We need an arm that takes a moving cable harness along with a plotter's gantry, 1,500 a year. It starts from the inner face of the gantry's left end plate and reaches in under the side rail.

Take x inward from that face, y rearward from the gantry's middle, z up from the desk. The plate has two clearance holes for M3 screws, driven from outside, at y 15.5 and 21.5, z 12. The harness hangs from a clip, 12 mm wide along y, whose M3 screw comes from below at x 53, y 2; the clip's seat is at z 20.5. Rail and crossbars pass overhead at z 24. A wheel, 24 mm across, turns at y 0, z 13.6, between x 9 and 19. The harness itself, 8 mm across, crosses outward at y 33.

Rolling the harness pulls on the clip with up to 5 N. No nut can be reached at either end.

Only 3.5 mm lies between the clip's seat and the rail, so the arm has to be thin and flat there. I use 2 mm DC01, which leaves 1.5 mm of air, with one bend down against the end plate.

Steel of 2 mm also holds a short M3 thread. All three holes are drilled and tapped in a jig, so no nuts are needed.

The arm is 13 mm wide, from y 12 to 25. That passes about 2 mm behind the wheel at this height and stays ahead of the crossing harness. Once past the wheel it widens forward into a pad for the clip, which has to sit almost in line with the axle. The 5 N pull on a 53 mm reach bends it by 5 x 53³ / (3 x 206,000 x 8.7) = 0.14 mm. The flange is 12.5 mm deep, enough for two screws side by side. It is powder-coated.

CAD program (build123d, mm):

```python
"""Harness arm. Screwed to the left end plate, it leads the harness's moving end along with the gantry.
Here x runs from the plotter's middle, with the plate's inner face at -204; y, also called u, runs rearward from the gantry's middle;
z runs up from the clip's seat, 20.5 above the desk."""

from build123d import *

RAIL_X = 190
ARM_T, ARM_R, ARM_Z, ARM_FLANGE = 2, 2, 20.5, 12.5  # passes under the rail and the rear cross member
ARM_U, ARM_W, ARM_SCREW_PITCH, ARM_SCREW_Z = 18.5, 13, 6, 12
ARM_CLIP_AT, ARM_PAD = (-151, 2), (-163, -146)
BEARING_W = 5
SHIM_T = 1
WHEEL_HUB = BEARING_W + SHIM_T / 2
Y_SPACER = 8.5
END_X = RAIL_X + WHEEL_HUB + Y_SPACER
CLIP_W = 12
X = Vector(1, 0, 0)
Z = Vector(0, 0, 1)


def outline(points):
    """A face through corners (x, y), or (x, y, radius) where they are rounded."""
    with BuildSketch() as shape:
        with BuildLine():
            Polyline([p[:2] for p in points], close=True)
        make_face()
        for x, y, radius in (p for p in points if len(p) == 3):
            fillet(shape.vertices().sort_by_distance((x, y, 0))[0], radius)
    face = shape.face()
    return face if face.normal_at().Z > 0 else -face


def span(x0, x1, y0, y1):
    return outline([(x0, y0), (x1, y0), (x1, y1), (x0, y1)])


def flange(root, toward, fold, width, reach, t, r):
    """A right-angle flange. root: the middle of the line where the bend leaves the sheet's inner face; reach: from that face."""
    with BuildPart() as piece:
        with BuildSketch(Plane(Vector(root), toward, toward.cross(fold))):
            with Locations((0, r)):
                Circle(r + t)
                Circle(r, mode=Mode.SUBTRACT)
            add(span(0, r + t, -t, r), mode=Mode.INTERSECT)
            add(span(r, r + t, r, reach))
        extrude(amount=width / 2, both=True)
    return piece.part


def hole(origin, into, d, depth):
    """A plain bore, to subtract."""
    return Solid.make_cylinder(d / 2, depth, Plane(Vector(origin), z_dir=into))


ARM_SCREWS = [(ARM_U + side * ARM_SCREW_PITCH / 2, ARM_SCREW_Z) for side in (-1, 1)]
ARM_ROOT = ARM_T + ARM_R - END_X


def arm_face():
    """The arm's level part, in x and u: in under the rail, and forward to the pad for its clip."""
    (left, right), near, far, front = ARM_PAD, ARM_U - ARM_W / 2, ARM_U + ARM_W / 2, ARM_CLIP_AT[1] - CLIP_W / 2
    return outline([(ARM_ROOT, near), (left, near, 3), (left, front, 2), (right, front, 2), (right, far, 8), (ARM_ROOT, far)])


with BuildPart() as arm:
    extrude(arm_face(), ARM_T, Z)
    add(flange((ARM_ROOT, ARM_U, 0), -X, -Z, ARM_W, ARM_FLANGE, ARM_T, ARM_R))
    add([hole((-END_X, u, z - ARM_Z), X, 3, ARM_T) for u, z in ARM_SCREWS], mode=Mode.SUBTRACT)
    add(hole((*ARM_CLIP_AT, 0), Z, 3, ARM_T), mode=Mode.SUBTRACT)

result = arm.part
```
